- 10,000 a year, for a pressure gauge beside a ship's compressor.
- The part shows the reading on a cream dial. Half-step marks are 3.4 mm apart, and all marks lie between 31 and 38 mm radius.
- Datum: the spindle's axis and the top face of a 28 mm disc, on which the part lies.
- A hub with a 3.6 mm shank passes through part and disc. Its 6.2 mm head clamps the part down. The hub can be seated on the spindle at any angle to set zero.
- The dial's face is 4.7 mm below the datum face and the glass 2.3 mm above it. A screw head at 21 mm radius comes within 2.6 mm from below. A ring of 87.5 mm bore surrounds the sweep.
- Travel is 270°, plus 21.6° beyond each end.
- The dial stands upright, so the part's weight should hardly turn it.
- Vibration, damp salt air, -40 to 60 °C.

A fine reading edge and little turning moment from its own weight are what count here. At this volume a stamping die suits the shape: 0.3 mm 5052-H32 aluminium, light and free of rust, painted black against the cream dial.

- **Tip:** from 28 mm radius the sheet is folded on edge, so the reader sees a line 0.3 mm wide across every mark. The knife reaches 40 mm radius, 3.75 mm short of the ring. Its lower edge is 3.2 mm above the dial instead of 4.7, which reduces parallax. Standing 1.2 mm tall, it is (1.2/0.3)² = 16 times as stiff up and down as the same strip laid flat.
- **Offset:** the fold puts the knife 0.45 mm beside the radial line. Seating the hub at zero takes that out.
- **Boss:** the blade is only 3.6 mm wide at its root, so the hub's hole would cut it in two. A 7 mm boss leaves 1.7 mm of metal round the hole.
- **Tail:** it flares towards its end, 20.5 mm out, and roughly balances the blade.

The part in CadQuery (millimetres):

```python
"""Pointer."""

import math

import cadquery as cq

POINTER_T = 0.3
POINTER_L = 40
BOSS_D = 7
BLADE_ROOT_W, BLADE_END_W, BLADE_L = 3.6, 2.2, 26.5
FOLD_FROM, FOLD_TO, FOLD_R, KNIFE_H = 28, 30.5, 0.3, 1.8  # the tip is folded on edge
TAIL_L, TAIL_CORNER, TAIL_WAIST, TAIL_R = 20.5, (-18.8, 8.2), (-11, 3), 1.4  # the tail balances the blade
HUB_D = 3.6


def pointer_outline():
    """The flat part of the pointer, which points along +x."""
    return (
        cq.Workplane("XY")
        .moveTo(0, BLADE_ROOT_W / 2)
        .threePointArc(TAIL_WAIST, TAIL_CORNER)
        .threePointArc((-TAIL_L, 0), (TAIL_CORNER[0], -TAIL_CORNER[1]))
        .threePointArc((TAIL_WAIST[0], -TAIL_WAIST[1]), (0, -BLADE_ROOT_W / 2))
        .lineTo(BLADE_L, -BLADE_END_W / 2)
        .lineTo(FOLD_FROM - 0.5, 0)
        .lineTo(FOLD_TO, 0)
        .lineTo(FOLD_TO, BLADE_END_W / 4)
        .lineTo(FOLD_FROM, BLADE_END_W / 2)
        .close()
    )


reach = FOLD_R + POINTER_T
c45 = math.cos(math.radians(45))

boss = cq.Workplane("XY").circle(BOSS_D / 2).extrude(POINTER_T)
pointer = (
    pointer_outline()
    .extrude(POINTER_T)
    .edges("|Z").edges("<X").fillet(TAIL_R)
    .union(boss)
    .faces("<Z").workplane(origin=(0, 0, 0)).hole(HUB_D)
)

fold = (
    cq.Workplane("YZ", origin=(FOLD_FROM, 0, 0))
    .moveTo(0, POINTER_T)
    .threePointArc((-reach * c45, reach * c45 - FOLD_R), (-reach, -FOLD_R))
    .lineTo(-FOLD_R, -FOLD_R)
    .threePointArc((-FOLD_R * c45, FOLD_R * c45 - FOLD_R), (0, 0))
    .close()
    .extrude(FOLD_TO - FOLD_FROM)
)
knife = (
    cq.Workplane("XY")
    .box(POINTER_L - FOLD_FROM, POINTER_T, KNIFE_H - reach, centered=False)
    .translate((FOLD_FROM, -reach, -FOLD_R - (KNIFE_H - reach)))
)

result = pointer.union(fold).union(knife)
```
